Two of these frame a short conveyor, 440 mm apart, with a 430 mm belt. Datum: the base plate's top at mid-length, x along it, depth outward from the part's outer face. Vertical screws stand 13.5 deep.
- Base plate: M5 from below, x ±70, ±205.
- Roller axles, 12 mm: x ±270, 54 up, entering endwise, each pulling inward with 300 N; one moves 17 inward for belt fitting.
- Axle holders: M4, x ±240, 46 and 62 up.
- Cover: M4, x ±226, 54 up; inside 27 deep, x ±297, lower corners cut at 45°.
- Cross members: M6, x ±176, ±204, 57 up.
- Guide rail, 78 up: 3.5 mm screws from below, x ±130, ±165.
- Circuit board: M3, x ±84, 15 and 41 up.
- Light: M3, x ±100, 55 up.
- Sensors on top: M3, x ±219.3, ±244.7; leads at ±192.
- Cables: x ±150, 20 up.
- 1,600 a year.

Seats are needed at the bottom and top, both outside the belt's room. A channel with its flanges outward gives them and leaves the inner face flat, 5 mm from the belt. It is 3 mm 5052 sheet, which bends without cracking, laser-cut and powder-coated. 

The flanges are 508 long, but the web runs on to 584 to reach the axles. The web's ends are cut off at 45° below to follow the cover. Each axle slot is 12.3 wide, open at the end and 17 deeper than the axle's place, so a roller slides in and the belt can be fitted slack.

The axle's 300 N makes 300/(63 x 3) = 1.6 MPa in the web beside the 15 mm cable opening, before bending. Most screws take pressed-in nuts or standoffs, as 3 mm is thin for threads. Holes of 8.5 mm in the bottom flange let a driver reach the rail screws. All holes are in every plate, so one part serves both sides.

The part in CadQuery (millimetres):

```python
"""Side plate. X runs along it from mid-length, Y up from 9 below the base plate's top, Z outward from the web's outer face."""

import cadquery as cq

HEAD_Z = 910
BELT_Z = 1000
TOP_Z = 1027
RAIL_H = 30
SIDE_T = 3
END_DEPTH = 30
RAIL_Y = TOP_Z - RAIL_H - HEAD_Z
RAIL_MID = (END_DEPTH - SIDE_T) / 2
DIP_Y = 58
LENS_H = 12
SCOOP_X = 226
PLATE_Z, PLATE_T = 914, 5
SIDE_L, FLANGE_L, FLANGE_OUT = 584, 508, 23
SIDE_FOOT_X, RAIL_SCREW_X = (-205, -70, 70, 205), (-165, -130, 130, 165)
ROLLER_D = 50
ROLLER_X = 270
BELT_T = 2
ROLLER_Z = BELT_Z - BELT_T - ROLLER_D / 2
ROLLER_Y = ROLLER_Z - HEAD_Z
AXLE_D = 12
TAKE_UP = 17
CLAMP_SCREWS = [(-30, -8), (-30, 8)]
BED_T = 2
MEMBER_X = 190
MEMBER_W = 40
MEMBER_PORT = 14
BED_Z = BELT_Z - BELT_T - BED_T
MEMBER_Z = BED_Z - MEMBER_W / 2
SENSOR_X = 232
SENSOR_PITCH = 25.4
SENSOR_LEAD_X = 192
SENSOR_LEAD_D = 13
LED_HOLES = [(-100, 0), (100, 0)]
LED_Y = DIP_Y + LENS_H / 2
HEAD_BOARD_Y = 36
HEAD_BOARD_HOLES = [(x, y) for x in (-84, 84) for y in (-12, 14)]
WIRE_SLOT_X, WIRE_SLOT_Y, WIRE_SLOT = 150, 29, (34, 15, 7)
CLEAR = {3: 3.4, 4: 4.5, 5: 5.5, 6: 6.6, 8: 9}
CLINCH = {3: (4.2, 6.3, 1.5), 4: (5.4, 7.9, 2), 5: (6.4, 8.7, 2)}  # hole, body, height


def both_sides(points):
    """The right half of an outline, completed by its mirror image."""
    return points + [(-x, y) for x, y in points[::-1]]


def shifted(points, x=0, y=0):
    return [(px + x, py + y) for px, py in points]


def in_row(xs):
    return [(x, 0) for x in xs]


FOOT_Y = PLATE_Z + PLATE_T - HEAD_Z
MEMBER_SCREWS = [(s * MEMBER_X + x, MEMBER_Z - HEAD_Z) for s in (-1, 1) for x in (-MEMBER_PORT, MEMBER_PORT)]
WEB_NUTS = [(s * x, y) for s in (-1, 1) for x, y in [*shifted(CLAMP_SCREWS, ROLLER_X, ROLLER_Y), (SCOOP_X, ROLLER_Y)]]
SENSOR_SCREW_X = [s * SENSOR_X + x * SENSOR_PITCH / 2 for s in (-1, 1) for x in (-1, 1)]
WEB = cq.Workplane("XY")
TOP_FLANGE = cq.Workplane(cq.Plane((0, RAIL_Y, RAIL_MID), (1, 0, 0), (0, 1, 0)))
FOOT_FLANGE = cq.Workplane(cq.Plane((0, FOOT_Y + SIDE_T, RAIL_MID), (1, 0, 0), (0, 1, 0)))

# Folded channel: inside bend radius of one thickness
channel = (
    cq.Workplane("YZ", origin=(-FLANGE_L / 2, 0, 0))
    .polyline([
        (FOOT_Y, FLANGE_OUT),
        (FOOT_Y, -SIDE_T),
        (RAIL_Y, -SIDE_T),
        (RAIL_Y, FLANGE_OUT),
        (RAIL_Y - SIDE_T, FLANGE_OUT),
        (RAIL_Y - SIDE_T, 0),
        (FOOT_Y + SIDE_T, 0),
        (FOOT_Y + SIDE_T, FLANGE_OUT),
    ])
    .close()
    .extrude(FLANGE_L)
    .edges("|X")
    .filter(lambda e: abs(e.Center().z) < 0.01)
    .fillet(SIDE_T)
    .edges("|X and <Z")
    .fillet(2 * SIDE_T)
)

# Web with an ear at each end
ear = [(FLANGE_L / 2 + 8, FOOT_Y + 9), (SIDE_L / 2, FOOT_Y + 39), (SIDE_L / 2, RAIL_Y - 9)]
ears = (
    cq.Workplane("XY")
    .polyline(both_sides(ear))
    .close()
    .extrude(-SIDE_T)
    .edges("|Z")
    .filter(lambda e: abs(e.Center().y - (FOOT_Y + 39)) < 0.01)
    .fillet(6)
    .edges("|Z and >Y")
    .fillet(4)
)

# Axle slots, wire slots and holes in the web
axle_slot_x = ROLLER_X + (ROLLER_D - TAKE_UP) / 2
axle_slot_w = AXLE_D + 0.3
wire_slot = cq.Sketch().rect(*WIRE_SLOT[:2]).vertices().fillet(WIRE_SLOT[2])
side = (
    channel.union(ears)
    .copyWorkplane(WEB)
    .pushPoints([(-axle_slot_x, ROLLER_Y), (axle_slot_x, ROLLER_Y)])
    .slot2D(ROLLER_D + TAKE_UP + axle_slot_w, axle_slot_w)
    .cutBlind(-SIDE_T)
    .copyWorkplane(WEB)
    .pushPoints([(-WIRE_SLOT_X, WIRE_SLOT_Y), (WIRE_SLOT_X, WIRE_SLOT_Y)])
    .placeSketch(wire_slot)
    .cutBlind(-SIDE_T)
    .copyWorkplane(WEB)
    .pushPoints(MEMBER_SCREWS)
    .hole(CLEAR[6], SIDE_T)
    .copyWorkplane(WEB)
    .pushPoints(WEB_NUTS)
    .hole(CLINCH[4][0], SIDE_T)
    .copyWorkplane(WEB)
    .pushPoints(shifted(LED_HOLES, y=LED_Y) + shifted(HEAD_BOARD_HOLES, y=HEAD_BOARD_Y))
    .hole(CLINCH[3][0], SIDE_T)
)

# Holes in the flanges
for flange, d, row in (
    (TOP_FLANGE, CLEAR[4], RAIL_SCREW_X),
    (TOP_FLANGE, CLINCH[3][0], SENSOR_SCREW_X),
    (TOP_FLANGE, SENSOR_LEAD_D, (-SENSOR_LEAD_X, SENSOR_LEAD_X)),
    (FOOT_FLANGE, CLINCH[5][0], SIDE_FOOT_X),
    (FOOT_FLANGE, 8.5, RAIL_SCREW_X),
):
    side = side.copyWorkplane(flange).pushPoints(in_row(row)).hole(d, SIDE_T)

result = side
```
